Between a cutter motor and its knife hub we need a shaft that turns the hub but lets it slide. 200 a year. Distances are from the motor's front face.

- Motor shaft: 14 mm, 40 long, with a flat 1 mm deep from 8 mm outward.
- Guard opening: 36 mm across. As the cutter travels it lies anywhere between 33 and 84 mm.
- Spring: 21 mm outside, 17.8 inside. It pushes on the hub's rear face and needs a seat at 73.7.
- Hub: rear face normally at 99.7, with a 16 mm bore 32 deep. A 6 mm pin crosses it at 113.7. From there it must be able to move 4 mm toward the motor and 2 mm away, and no further.

Torque is 1.3 N m at up to 3000 rpm; the spring gives about 35 N. Hot steam and wet dough reach it.

The hub has to keep sliding in wet dough, so the shaft is 420 stainless steel, turned from both ends.

The motor end is 28 mm across, with a 14 mm bore that takes 36 mm of the motor's shaft. Its 7 mm wall holds an M6 set screw, which bears on the flat. It passes the guard's opening with 4 mm to spare all round. Where it ends, its shoulder is the spring's seat.

From there a 15.95 mm nose runs on inside spring and hub. It is 52 mm long: the hub always has at least 22 mm of guidance, and at its rearmost place the nose still stops 2 mm short of the bore's end.

A slot through the nose takes the pin. It is 6.2 mm wide to turn it, and 12 mm long to give 6 mm of travel. Its middle lies 1 mm nearer the motor than the pin's normal place, which makes the travel 4 and 2.

The model, in CadQuery:

```python
"""Knife shaft. z = 0 is its motor end, 3.7 mm in front of the motor's face; z runs toward the hub."""

import cadquery as cq

FIT = 0.05  # play of a slip fit, off the shaft
CUTTER_SHAFT = 14
HUB_L = 44
HUB_BORE = 16
HUB_PIN_Z = 14
HUB_PIN_D = 6
HUB_FLOAT = (-4, 2)
SPRING_L = 26
SPRING_SEAT, HUB_SCREW_Z = 70, 16
SLOT_W, SLOT_L, SLOT_Z = HUB_PIN_D + 0.2, HUB_PIN_D + HUB_FLOAT[1] - HUB_FLOAT[0], SPRING_SEAT + SPRING_L + HUB_PIN_Z + sum(HUB_FLOAT) / 2

bore_r = CUTTER_SHAFT / 2
hub_r = (HUB_BORE - FIT) / 2

# half section as (radius, z), with the square outer corners broken by 45 degrees
KNIFE_SHAFT = [
    (bore_r + 1, 0),
    (13, 0),
    (14, 1),
    (14, SPRING_SEAT - 1),
    (13, SPRING_SEAT),
    (hub_r, SPRING_SEAT),
    (hub_r, 121),
    (hub_r - 1, 122),
    (0, 122),
    (0, 40),
    (6.75, 40),
    (6.75, 38.0625),
    (6.8125, 38),
    (bore_r, 38),
    (bore_r, 1),
]

shaft = cq.Workplane("XZ").polyline(KNIFE_SHAFT).close().revolve(360, (0, 0), (0, 1))

# screw hole through one wall
screw_hole = cq.Workplane("YZ", origin=(0, 0, HUB_SCREW_Z)).circle(6 / 2).extrude(HUB_L)

# slot for the hub pin
pin_slot = (
    cq.Workplane("YZ", origin=(0, 0, SLOT_Z))
    .slot2D(SLOT_L, SLOT_W, 90)
    .extrude(HUB_BORE, both=True)
)

result = shaft.cut(screw_hole).cut(pin_slot)
```
